Cover for the wiring bay in the side of a steel positioning stage. It keeps fingers off 130 V joints and lets the drive cable out. Datum: centre of the recess floor, y along the side, z up.
- The recess is 22.4 mm wide, 2.1 mm deep and 14.8 mm high, open at top and bottom, with 1.6 mm radii in its two inner corners. A plate is screwed flat against the body's underside, across the recess, and the moving table passes 0.4 mm above the body.
- The bay in its floor is 16.6 × 11.2 mm, centred. The cover can bear only on the rim round it.
- A 4 mm cable bush sits at y = −3, z = −1, and a 3 mm plug for a spare exit at y = 2, z = 1. Both have flanges behind the wall.
- Nothing may stand out of the recess.
- The cable's pull is taken elsewhere.
- The body is earthed, and a metal cover must be earthed to it.
- 100 a year, no press tools.

The cover carries no load, so thin sheet will do, and 304 stainless at 0.4 mm suits the steel body. Laser cutting, two bends and a trim of the lips need no press tool.

A flat plate would close the bay too, and the 1.7 mm trough in the stage's side stays with either shape. Bent edges stiffen the thin sheet and centre it in the recess. I bend the two edges outward into a shallow channel, 22 mm wide and 1.9 mm deep, so that its lips finish just inside the body's side. The outer bend radius of 1.6 mm follows the recess corners, and 0.2 mm a side is left for fitting. Such a lip is too short for a press brake: only 0.3 mm of it is straight, and a V die of 6 to 8 mm, which suits the 1.2 mm inner radius, needs a flange of about 6 mm. So the lips are bent 8 mm high and then cut back.

The panel is 14.6 mm high and its lips are 1.9 mm deep, which leaves 0.1 mm at top and bottom and 0.2 mm in front. At the recess's full 14.8 and 2.1 mm, any excess in cutting, or the thickness of the glue, would make it stand out, and at the bottom it would hold the plate off its seat.

The flat back is 18.8 mm wide. It overlaps the bay by 1.1 mm at each side and by 1.7 mm above and below, which gives a closed band for the adhesive. This must be a conductive one, because the cover is bare metal over 130 V joints and gets its earth from the body through it. The two holes, 4 and 3 mm, are cut to the size of the bush and plug.

The part in CadQuery (millimetres):

```python
"""Cable panel. A shallow channel over the wiring bay; its back is z = 0, and its lips end just inside the body's side.

The origin is the brief's datum, but x here is the brief's y, y is its z, and z points out of the stage.
"""

import cadquery as cq

HEIGHT = 22
PLATE, GAP = 3.2, 0.4
BODY_Z = PLATE + GAP
BODY_H = HEIGHT - 2 * BODY_Z
MID_Z = HEIGHT / 2
PANEL_W, PANEL_T, PANEL_DEPTH, PANEL_R = 22, 0.4, 1.9, 1.2  # the recess is 2.1 deep
PANEL_H = BODY_H - 0.2  # clear of the body's top and underside
CABLE_Y = -3
CABLE_Z = 10
BUSH_D = 4
SPARE_D, SPARE_Y, SPARE_Z = 3, 2, 12

channel = (
    cq.Workplane("XY")
    .workplane(offset=PANEL_T)
    .box(PANEL_W - 2 * PANEL_T, PANEL_H, PANEL_DEPTH - PANEL_T, centered=(True, True, False))
    .faces("<Z")
    .edges("|Y")
    .fillet(PANEL_R)
)

panel = (
    cq.Workplane("XY")
    .box(PANEL_W, PANEL_H, PANEL_DEPTH, centered=(True, True, False))
    .faces("<Z")
    .edges("|Y")
    .fillet(PANEL_R + PANEL_T)
    .cut(channel)
    .copyWorkplane(cq.Workplane("XY", origin=(0, 0, PANEL_DEPTH)))
    .moveTo(CABLE_Y, CABLE_Z - MID_Z)
    .hole(BUSH_D)
    .moveTo(SPARE_Y, SPARE_Z - MID_Z)
    .hole(SPARE_D)
)

result = panel
```
